This part is the bed of a 200 mm positioning table; we need 400 a year. Measure x from the centre line, y from the driven end, z from the underside.

- Two rails, 9 wide and 380 long, lie at x = ±28.5, z = 11.5, centred along 384 mm between the end blocks. Each has 19 M3 screws at 20 pitch. The guide blocks on them are 20 wide, with their undersides at z = 13.5. The carriage can set one rail's place; the other needs a fixed one.
- The screw axis is at z = 25. A 34 mm round housing and the carriage's 33 mm saddle surround it.
- The carriage's feet reach x = ±38.7 up to z = 27. Its necks rise between x = ±24.2 and ±32.7, and its pads pass at z = 37.
- Each end block has M4 screws at (±43, 28.5) and (±36, 6), and 3 mm dowels at (±25, 5.5).
- A switch housing hangs on the side at x = -47.5 from sliding M3 square nuts at z = 20.5.
- The bed takes M5 screws or toe clamps. Two 4 mm pins in the machine place it from below, at x = 33, y = 22 and 362.

Each of four guide blocks presses with up to 600 N; an end block can pull with 4.4 kN.

The section is the same along the whole length, so I extrude it in 6063-T6, saw it a little over length, mill it and anodise it. The underside is milled first, then both rail seats in one clamping, so that they lie in one plane. Both ends are milled to 384 mm, square to the seats, because the end blocks on them hold the screw's bearings and a saw cut is not true enough for that.

The right seat ends in a 1.2 mm shoulder that fixes its rail. The left rail has 0.5 mm of room and follows the carriage.

The floor is 7 mm thick, which leaves 1 mm under the round housing. Sixteen M5 holes are sunk 3.6 mm, so low heads of 3.5 mm lie just below the floor's surface. The side walls are 8 mm thick, 0.8 mm from the carriage's feet, and wide enough for the upper M4 threads. Their lips stop at x = 33.5, 0.8 mm from the necks, and the top at z = 36 passes 1 mm under the pads.

A T-slot in each side holds the square nuts, and a lower groove takes toe clamps. Both come with the profile and need no milling.

CAD program (CadQuery, mm):

```python
"""Base."""

import math
import cadquery as cq

PITCH = {2.5: 0.45, 3: 0.5, 4: 0.7, 5: 0.8}
CORE = {2.5: 2.05, 3: 2.5, 4: 3.3, 5: 4.2}  # tap drills
CLEAR = {2.5: 2.9, 3: 3.4, 4: 4.5, 5: 5.5}
RUN_OUT = 2.5  # pitches of core hole under a blind thread
TIGHT = 0.02  # off a dowel hole that grips
BASE_L, BASE_W, BASE_H = 384, 95, 36
LIP_X = 33.5
WALL_X, LIP_Z = 39.5, 32.5
STRIP_X, STRIP_STEP = 36.5, 0.7  # ledges for the series' sealing strips, which this table is without
FLOOR_Z, FLOOR_X = 7, 21
SHOULDER_Z, SEAT_Z = 12.7, 11.5  # rail shoulder and rail seat
RAIL_FLOAT = 0.5  # the right rail lies against its shoulder; the left one has this room, and takes its place from the carriage
FLUTE_X, FLUTE_W, FLUTE_Z = 27, 2, 0.5  # two shallow grooves in the underside
BED_DOWELS, BED_DOWEL = [(33, y) for y in (22, BASE_L - 22)], (4, 4)  # in the underside, for the machine's pins: diameter, depth
TOE_Z, TOE_DEEP = (4.5, 8), 3  # groove for toe clamps
SLOT_Z, SLOT_MOUTH, SLOT_W, SLOT_LIP, SLOT_NUT, SLOT_DEEP = 20.5, 3.4, 6, 1.5, 2.2, 5.2  # T-slot for DIN 562 M3 nuts
FLOOR_HOLE_X, FLOOR_HOLE_Y, FLOOR_SINK = 12.5, (25, 45, 100, 160), (9.5, 3.6)  # for DIN 7984 M5 screws
FLOOR_HOLES = [(s * FLOOR_HOLE_X, BASE_L / 2 + t * y) for s in (-1, 1) for t in (-1, 1) for y in FLOOR_HOLE_Y]
END_SCREWS = [(s * x, z) for s in (-1, 1) for x, z in ((43, 28.5), (36, 6))]
END_DOWELS = [(s * 25, 5.5) for s in (-1, 1)]
END_THREAD = 10
END_DOWEL_D = 3
DOWEL_IN = 6
RAIL_W = 9
RAIL_X = 28.5
RAIL_PITCH = 20
RAIL_HOLES = 19
RAIL_THREAD = 6
RAIL_SCREWS = [(s * RAIL_X, BASE_L / 2 + (k - RAIL_HOLES // 2) * RAIL_PITCH) for s in (-1, 1) for k in range(RAIL_HOLES)]


def rounded(corners):
    """A sketch through corners (x, y) or (x, y, radius), anticlockwise."""
    points = [c[:2] for c in corners]
    sketch = cq.Sketch().polygon(points + points[:1])
    for radius in sorted({c[2] for c in corners if len(c) > 2}):
        places = [c[:2] for c in corners if c[2:] == (radius,)]
        sketch.reset().vertices().filter(
            lambda v: any(math.dist(p, (v.X, v.Y)) < 1e-6 for p in places)
        ).fillet(radius)
    return sketch.reset()


def both_sides(right):
    """The corners of a symmetric outline, from those of its right half."""
    return right + [(-c[0], *c[1:]) for c in reversed(right)]


def tapped(places, d, depth):
    """A blind thread, with the core hole under it."""
    return places.cboreHole(CORE[d], d, depth, depth + RUN_OUT * PITCH[d])


def base_section():
    """The extruded channel."""
    side, mouth, nut = BASE_W / 2, SLOT_MOUTH / 2, SLOT_W / 2
    lip, back, root = side - SLOT_LIP, side - SLOT_LIP - SLOT_NUT, side - SLOT_DEEP
    flute = (FLUTE_X - FLUTE_W / 2, FLUTE_X + FLUTE_W / 2)
    slot = [(side, -mouth, 0.4), (lip, -mouth), (lip, -nut), (back, -nut), (back, -mouth), (root, -mouth, 0.5)]
    return rounded(both_sides([
        (flute[0], 0), (flute[0], FLUTE_Z, 0.4), (flute[1], FLUTE_Z, 0.4), (flute[1], 0), (side, 0),
        (side, TOE_Z[0], 0.4), (side - TOE_DEEP, TOE_Z[0], 0.5), (side - TOE_DEEP, TOE_Z[1], 0.5), (side, TOE_Z[1], 0.4),
        *[(c[0], SLOT_Z + c[1], *c[2:]) for c in slot], *[(c[0], SLOT_Z - c[1], *c[2:]) for c in reversed(slot)],
        (side, BASE_H, 0.6), (STRIP_X, BASE_H), (STRIP_X, BASE_H - STRIP_STEP), (LIP_X, BASE_H - STRIP_STEP, 0.4),
        (LIP_X, LIP_Z, 0.4), (WALL_X, LIP_Z, 1), (WALL_X, SHOULDER_Z, 0.5), (FLOOR_X, SHOULDER_Z), (FLOOR_X, FLOOR_Z, 2)]))


base = cq.Workplane("XZ").placeSketch(base_section()).extrude(-BASE_L)

# rail seats, with the right rail's shoulder
base = base.cut(
    cq.Workplane("XY", origin=(-RAIL_FLOAT / 2, BASE_L / 2, SEAT_Z))
    .box(2 * RAIL_X + RAIL_W + RAIL_FLOAT, BASE_L, SHOULDER_Z - SEAT_Z, centered=(True, True, False))
)
seat = cq.Workplane("XY", origin=(0, 0, SEAT_Z))
base = tapped(base.copyWorkplane(seat).pushPoints(RAIL_SCREWS), 3, RAIL_THREAD)

floor = cq.Workplane("XY", origin=(0, 0, FLOOR_Z))
base = base.copyWorkplane(floor).pushPoints(FLOOR_HOLES).cboreHole(CLEAR[5], *FLOOR_SINK, FLOOR_Z)

base = base.cut(cq.Workplane("XY").pushPoints(BED_DOWELS).circle(BED_DOWEL[0] / 2).extrude(BED_DOWEL[1]))

for y, way in ((0, -1), (BASE_L, 1)):
    end = cq.Workplane(cq.Plane(origin=(0, y, 0), xDir=(-way, 0, 0), normal=(0, way, 0)))
    base = tapped(base.copyWorkplane(end).pushPoints(END_SCREWS), 4, END_THREAD)
    base = base.copyWorkplane(end).pushPoints(END_DOWELS).hole(END_DOWEL_D - TIGHT, DOWEL_IN + 1)

result = base
```
